Sixteen of these are needed a year to carry the hinges of a satellite's solar panels, each loaded with 40 N across the pin at launch and then turned once through 90 degrees, dry and in vacuum. Starting at the outer face of the first cheek, the part passes 3.0 mm holes in two cheeks that are 18 mm over their outsides, with bushes of about 3.05 mm bore in the 14 mm between them. On the near side a loose 2 mm disc lies against the cheek, and beyond it a torsion spring, 6.5 mm inside when free and about 6.3 mm when wound, lies from 2.5 to 18 mm out and must be kept in line; the pin must come out again for service.

One turned piece can be both the axle and the spring's core. Stainless 420 is chosen for a hard journal.

The journal is 2.96 mm, which turns freely in the bushes. Even with all 40 N at the middle of the 14 mm gap, bending is 140 N mm on 2.55 mm³, or 55 MPa.

Beyond the disc the pin steps up to an arbor of 5.8 mm, 20 mm long. The wound spring still has about 0.5 mm to spare on it, so it can't bind. A 9 mm head closes the end and keeps the 8.5 mm coil from walking off.

The arbor's shoulder bears on the disc and stops the pin one way. At the other end a 2.3 mm groove takes an E-clip, 0.1 mm outside the far cheek. The clip comes off with pliers, and the pin then slides out of its spring.

CAD program (FreeCAD, mm):

```python
"""Hinge pin. Head, arbor for the spring, and the journal with its clip groove.
Z = 0 is the arbor's shoulder, which bears on the disc; the first cheek's outer face lies at Z = 2, and +Z runs toward the clip."""

import FreeCAD as App
import Part
from FreeCAD import Vector

PLAY = 0.1  # from the far cheek to the clip, and of the clip in its groove
HINGE_W = 18
PIN_D = 3
PIN_PLAY = 0.04
ARBOR_D = 5.8
ARBOR_L = 20
DISC_T = 2


def turned(profile):
    """A round piece from its half section (r, z)."""
    points = [Vector(r, 0, z) for r, z in profile]
    face = Part.Face(Part.makePolygon(points + points[:1]))
    return face.revolve(Vector(0, 0, 0), Vector(0, 0, 1), 360)


def tube(outer, bore, z0, z1):
    return [(bore / 2, z0), (outer / 2, z0), (outer / 2, z1), (bore / 2, z1)]


PIN_R_RUN, PIN_GROOVE = (PIN_D - PIN_PLAY) / 2, DISC_T + HINGE_W + PLAY
CLIP = (2.3, 6, 0.6)  # DIN 6799: groove, outside, thickness
PIN_END = PIN_GROOVE + 2.5
PIN_OUTSIDE = [(PIN_R_RUN - 0.3, PIN_END), (PIN_R_RUN, PIN_END - 0.3), (PIN_R_RUN, 0), (ARBOR_D / 2, 0), (ARBOR_D / 2, -ARBOR_L), (4.5, -ARBOR_L), (4.5, -ARBOR_L - 1.5)]

piece = turned([(0, PIN_END)] + PIN_OUTSIDE + [(0, PIN_OUTSIDE[-1][1])])
piece = piece.cut(turned(tube(2 * PIN_D, CLIP[0], PIN_GROOVE, PIN_GROOVE + CLIP[2] + PLAY)))

result = piece
Part.show(result)
```
